In a force sensor, a vertical rod with a 2.47 mm ground shank pulls with 1.96 N, and this part must turn that pull into strain for four foil gauges, each 3.6 × 6 mm, without tilting the rod or moving it more than 1 mm. Taking the rod's axis and the part's underside as datum, it sits in a 10.08 mm wide, 1 mm deep channel that starts 39 mm behind the axis, on two M3 screws at 47.5 and 54.5 mm; stop screws 6 mm behind the axis wait 0.9 mm below the underside and at 15.9 mm height. An M2 × 4 set screw, reached from one side at 8 mm height, must lock the rod or free it for turning, and the full bridge should give at least 1.4 mV/V with gauge factor 2. Yearly need: 200.

No tilt and no friction call for two parallel leaves, cut with their end blocks from one piece so that no joint can slip. I choose 7075-T6: it yields near 500 MPa and strains about three times as much as steel at equal stress.

Each leaf is 30 × 10 × 0.35 mm with R2 roots. Root stress is 0.98 N × 13 mm / 0.204 mm³ = 62 MPa. Stiffness is about 3 N/mm, so the rod moves 0.65 mm. Roughly 770 microstrain under the gauges gives 1.5 mV/V.

The 15 mm height leaves 0.9 mm to the upper stop. The rod's bore is reamed to 2.5 mm, 12.5 mm deep, and continues at 2.2 mm, which leaves a ledge for the rod to land on. A 4.5 mm funnel guides it in. The M2 thread enters from the side. The foot is only 5 mm high, so its screws are short.

The block is milled, reamed and tapped while solid; the window is wire-eroded last.

CAD program (OpenSCAD, mm):

```openscad
// Spring element.

$fn = 96;
eps = 0.01;

KEY_Z = 15;
M2 = 2;
M2_PITCH = 0.4;
M3_CLEAR = 3.4;
SEAT_Z = 7;
ELEMENT_W = 10;
ELEMENT_H = 15;
LEAF = 0.35;
ROOT_R = 2;
// measured from the rod's axis
NOSE = 4.5;
WINDOW_FROM = 9;
WINDOW = 30;
FIXED_BLOCK = 5;
WINDOW_TO = WINDOW_FROM + WINDOW;
FOOT_FROM = WINDOW_TO + FIXED_BLOCK;
FOOT_L = 14;
FOOT_H = 5;
ELEMENT_SCREWS = [FOOT_FROM + FOOT_L / 4, FOOT_FROM + 3 * FOOT_L / 4];
// the rod rests on the ledge where the reamed bore ends
TOOL_BORE = 2.5;
TOOL_DEPTH = 12.5;
TOOL_PILOT = 2.2;
FUNNEL_D = 4.5;
TOOL_TAP_DEPTH = 7;

module profile() {
    difference() {
        union() {
            translate([-NOSE, 0])
                square([NOSE + FOOT_FROM, ELEMENT_H]);
            square([FOOT_FROM + FOOT_L, FOOT_H]);
        }
        // The window leaves two parallel leaves between the moving and the fixed block
        translate([WINDOW_FROM + ROOT_R, LEAF + ROOT_R])
            offset(r = ROOT_R)
                square([WINDOW - 2 * ROOT_R, ELEMENT_H - 2 * LEAF - 2 * ROOT_R]);
    }
}

module element() {
    difference() {
        rotate([90, 0, 90])
            linear_extrude(ELEMENT_W, center = true)
                profile();

        // The tool's bore with its funnel, and the thread for the tool screw
        translate([0, 0, ELEMENT_H - TOOL_DEPTH])
            cylinder(d = TOOL_BORE, h = TOOL_DEPTH + eps);
        translate([0, 0, ELEMENT_H - FUNNEL_D / 2])
            cylinder(r1 = 0, r2 = FUNNEL_D / 2 + eps, h = FUNNEL_D / 2 + eps);
        translate([0, 0, -eps])
            cylinder(d = TOOL_PILOT, h = ELEMENT_H + 2 * eps);
        translate([0, 0, KEY_Z - SEAT_Z])
            rotate([0, 90, 0]) {
                translate([0, 0, ELEMENT_W / 2 - TOOL_TAP_DEPTH])
                    cylinder(d = M2, h = TOOL_TAP_DEPTH + eps);
                cylinder(d = M2 - M2_PITCH, h = ELEMENT_W + 2 * eps, center = true);
            }

        for (y = ELEMENT_SCREWS)
            translate([0, y, -eps])
                cylinder(d = M3_CLEAR, h = FOOT_H + 2 * eps);
    }
}

element();
```
